Two propellers on each side of an indoor filming quadcopter must never touch a wall or a hand from the side. One guard surrounds both, and the same piece must fit left and right.

Datum: aircraft centre at floor level, mm, left side shown.
- Propellers: 63.5 diameter, axes (39.6, ±39.6), turning between z 17 and 24.
- Hull wings lie on it at z 33, with M2 screws from above at (15, ±67.7).
- A hull tongue from z 17.5 to 19.5 reaches out to x 61.5, with an M2 screw from below at (59.3, 0).
- The hull closes the ring round each propeller on the inner side, as far as (15.2, ±62.5). Its sides stand at x 12 beside the guard's ends, and above the tongue it stops at x 56.4.
- An 18 × 4 × 0.6 aerial stands inside the rear wall, 32 from the centreline, slanted 35°; a wire aerial lies in the front wall.
- Reach at most 87 from the centre in x and y.
- 20 N inward on an outer corner.
- 20,000 a year.

A solid ring would be heavy and a single thin wall would fold, so I use a channel, open below, with 1.1 mm walls and a 1.2 mm top. PA6 bends before it cracks and lets radio through, so the aerials can lie inside the channel. The open side lets it come from a mould without slides.

The bores are 67 mm, for about 1.75 mm of tip gap. The outer corners are cut at 45°. There the channel is 4.75 mm wide and 6 mm high. Taken as a beam over 79 mm, 20 N gives 396 N mm over 20 mm³, or 20 MPa. It may bend by the whole tip gap, which needs a test.

Toward the hull the top rises to z 36.5, which makes room for the slanted aerial. All three screws end in inserts. Front and rear halves mirror each other, so the part turned by 180° fits the other side.

The model, in build123d:

```python
"""Guard."""

import functools
import math
from build123d import *

MOTOR_XY = 39.6                       # half the spacing of the motors
DUCT_R = 33.5                         # 1.75 of tip gap
CORNER_X, CORNER_Y = 15, 67.7         # screws through the hull's wings into the guard
WAIST_SCREW_X = 59.3
Z_GUARD = 17.5
Z_WAIST = 19.5
Z_RIM = 23.5
Z_WING = 33
WALL = 1.2
DRAFT = 0.6
INSERT_D = 3
BOSS_R = 2.6
GUARD_WALL, GUARD_OUT, GUARD_CORNER = 1.1, 77.5, 55.8
GUARD_END_X, GUARD_END_Y, GUARD_TAB_X, GUARD_RELIEF_X = 12.1, 62.7, 56.6, 61.7
GUARD_RIM = [(63, 9.6, 2), (GUARD_OUT, 24.1, 8), (GUARD_OUT, GUARD_CORNER, 8), (GUARD_CORNER, GUARD_OUT, 8), (18.8, GUARD_OUT, 10)]
GUARD_BACK = [(30, GUARD_END_Y), (GUARD_TAB_X, MOTOR_XY)]
GUARD_END = [(GUARD_END_X, 72), (GUARD_END_X, GUARD_END_Y)]
GUARD_MOUTH = [(8, 68.7), (8, GUARD_END_Y)]
GUARD_TOP = [(85, Z_RIM), (48.4, Z_RIM, 18), (22.5, 36.5, 9), (5, 36.5)]
GUARD_SEAT = (20.6, 71.2)             # the hull's wing lies inside this corner
GUARD_PAD, GUARD_PAD_Z = [(0, 52), (21.8, 52), (21.8, 72.5), (17, 72.5), (17, 80), (0, 80)], 29.8      # carries the insert
GUARD_RIBS = [(44.3, Z_GUARD), (50, Z_GUARD + 2)]
GUARD_RIB_T = 0.8
GUARD_TOE = [(15.6, 12), (16.2, 12), (19.6, Z_GUARD + 0.3), (15.5, Z_GUARD + 0.3)]
BUMPER_W, BUMPER_GAP, BUMPER_H = 4, 1.5, 0.4


def flipped(points, sx=1, sy=1):
    return [(sx * p[0], sy * p[1], *p[2:]) for p in points]


def grown(points, grow):
    """The corners of an outline after its sides have moved outward by grow."""
    n = len(points)
    turn = math.copysign(1, sum(points[i - 1][0] * points[i][1] - points[i][0] * points[i - 1][1] for i in range(n)))
    out = []
    for i, p in enumerate(points):
        here = Vector(p[:2])
        a, b = (here - Vector(points[i - 1][:2])).normalized(), (Vector(points[(i + 1) % n][:2]) - here).normalized()
        corner = here + Vector(a.Y + b.Y, -a.X - b.X) * (turn * grow / (1 + a.dot(b)))
        radius = p[2] + grow * turn * math.copysign(1, a.cross(b).Z) if len(p) > 2 else 0
        out.append((corner.X, corner.Y, max(radius, 0.1)) if len(p) > 2 else (corner.X, corner.Y))
    return out


def outline(points, z=0):
    """A closed wire at height z; a corner with a third number is rounded."""
    stops = []
    for i, p in enumerate(points):
        here = Vector(p[0], p[1], z)
        a, b = ((Vector(q[0], q[1], z) - here).normalized() for q in (points[i - 1], points[(i + 1) % len(points)]))
        half, radius = math.radians(a.get_angle(b)) / 2, p[2] if len(p) > 2 else 0
        run = radius / math.tan(half)
        stops.append((here + a * run, here + (a + b).normalized() * (radius / math.sin(half) - radius) if radius else None, here + b * run))
    edges = []
    for (start, middle, end), (following, _, _) in zip(stops, stops[1:] + stops[:1]):
        edges += [Edge.make_three_point_arc(start, middle, end)] if middle else []
        edges.append(Edge.make_line(end, following))
    return Wire(edges)


def faceted(rows):
    """A solid of flat facets through rows of (z, corners)."""
    rings = [[Vector(p[0], p[1], z) for p in corners] for z, corners in rows]
    patches = [rings[0], rings[-1]]
    for low, high in zip(rings, rings[1:]):
        for i in range(len(low)):
            a, b, c, d = low[i - 1], low[i], high[i], high[i - 1]
            if abs((b - a).cross(c - a).normalized().dot(d - a)) < 1e-7:
                patches.append([a, b, c, d])
            else:
                patches += [[a, b, c], [a, c, d]] if a.X + b.X > 0 else [[a, b, d], [b, c, d]]
    return Solid(Shell([Face(Wire.make_polygon(p)) for p in patches])).fix().clean()


def tapered(points, z0, z1, angle=0.0, grow=0.0, at=None):
    """An outline drawn from z0 to z1. Its sides lean outward by angle on the way up, and are true to size at height at."""
    slope, at = math.tan(math.radians(angle)), z0 if at is None else at
    rows = [(z, grown(points, grow + slope * (z - at))) for z in (z0, z1)]
    if all(len(p) == 2 for p in points):
        return faceted(rows)
    if not angle:
        return Solid.extrude(Face(outline(rows[0][1], z0)), (0, 0, z1 - z0))
    return Solid.make_loft([outline(corners, z) for z, corners in rows], ruled=True)


def rectangle(x, y, width, length):
    return [(x - width / 2, y - length / 2), (x + width / 2, y - length / 2), (x + width / 2, y + length / 2), (x - width / 2, y + length / 2)]


def along_y(profile, y0=-100, y1=100):
    """An (x, z) profile drawn from y0 to y1."""
    return Solid.extrude(Plane.XZ.offset(-y0) * Face(outline(profile)), (0, y1 - y0, 0))


def post(x, y, radius, z0, z1, angle=0.0, at=None, seam=0):
    """An upright round; its side leans outward by angle on the way up."""
    slope, at = math.tan(math.radians(angle)), z0 if at is None else at
    place = Plane((x, y, z0), x_dir=Vector(1, 0, 0).rotate(Axis.Z, seam), z_dir=(0, 0, 1))
    if not angle:
        return Solid.make_cylinder(radius, z1 - z0, place)
    return Solid.make_cone(radius + slope * (z0 - at), radius + slope * (z1 - at), z1 - z0, place)


SIDES = (1, -1)
QUARTERS = [(sx, sy) for sx in SIDES for sy in SIDES]


def guard_plan(end):
    half = [*GUARD_RIM, *end, *GUARD_BACK]
    return [*half, *reversed(flipped(half, sy=-1))]


def guard_bores(radius):
    return [post(MOTOR_XY, sy * MOTOR_XY, radius, 5, 45, DRAFT, at=Z_GUARD, seam=-sy * 135) for sy in SIDES]


def guard_under(drop=0):
    """All that lies under the guard's sloping top, lowered by drop."""
    return along_y([(GUARD_TOP[-1][0], 0), (GUARD_TOP[0][0], 0), *[(p[0], p[1] - drop, *p[2:]) for p in GUARD_TOP]])


@functools.cache
def guard_room():
    """The channel and the relief for the hull's tongue."""
    with BuildPart() as room:
        add(tapered(guard_plan(GUARD_MOUTH), Z_GUARD - 1, 40, -DRAFT, -GUARD_WALL, at=Z_GUARD))
        add(guard_under(WALL), mode=Mode.INTERSECT)
        add(guard_bores(DUCT_R + GUARD_WALL), mode=Mode.SUBTRACT)
        for sy in SIDES:
            add(tapered(flipped(GUARD_PAD, sy=sy), GUARD_PAD_Z, 41, DRAFT), mode=Mode.SUBTRACT)
            for y, z in GUARD_RIBS:
                add(tapered(rectangle(GUARD_OUT, sy * y, 20, GUARD_RIB_T), z, 30, DRAFT), mode=Mode.SUBTRACT)
        add(tapered(rectangle(WAIST_SCREW_X, 0, 12, 2 * BOSS_R), Z_WAIST, 30, DRAFT), mode=Mode.SUBTRACT)
        add(tapered(rectangle(GUARD_RELIEF_X - 5, 0, 10, 32), Z_GUARD - 1, Z_WAIST))
    return room.part


def guard_toe(sy):
    """The duct wall's end drops to z 12, beside the hull."""
    with BuildPart() as toe:
        add(post(MOTOR_XY, sy * MOTOR_XY, DUCT_R + GUARD_WALL, 10, Z_GUARD, DRAFT, at=Z_GUARD))
        add(post(MOTOR_XY, sy * MOTOR_XY, DUCT_R, 10, Z_GUARD, -DRAFT, at=Z_GUARD), mode=Mode.SUBTRACT)
        add(along_y(GUARD_TOE, *sorted((sy * MOTOR_XY, sy * GUARD_OUT))), mode=Mode.INTERSECT)
    return toe.part


@functools.cache
def make_guard():
    with BuildPart() as guard:
        add(tapered(guard_plan(GUARD_END), Z_GUARD, 40, -DRAFT))
        corner = (GUARD_OUT + GUARD_CORNER) / math.sqrt(2)
        for sy, side in QUARTERS:                                         # two bumper pads on each outer corner
            pad = rectangle(corner, side * (BUMPER_W + BUMPER_GAP) / 2, 2 * BUMPER_H, BUMPER_W)
            add(tapered(pad, Z_GUARD, 30, -DRAFT).rotate(Axis.Z, sy * 45))
        add(guard_under(), mode=Mode.INTERSECT)
        add(guard_bores(DUCT_R), mode=Mode.SUBTRACT)
        add(guard_room(), mode=Mode.SUBTRACT)
        for sy in SIDES:
            add(tapered(flipped([(0, 50), (GUARD_SEAT[0], 50), GUARD_SEAT, (0, GUARD_SEAT[1])], sy=sy), Z_WING, 41, DRAFT), mode=Mode.SUBTRACT)
            add(post(CORNER_X, sy * CORNER_Y, INSERT_D / 2, GUARD_PAD_Z - 1, Z_WING + 1), mode=Mode.SUBTRACT)
            add(guard_toe(sy))
        add(post(WAIST_SCREW_X, 0, INSERT_D / 2, Z_WAIST - 1, Z_RIM + 1), mode=Mode.SUBTRACT)
    return guard.part


result = make_guard()
```
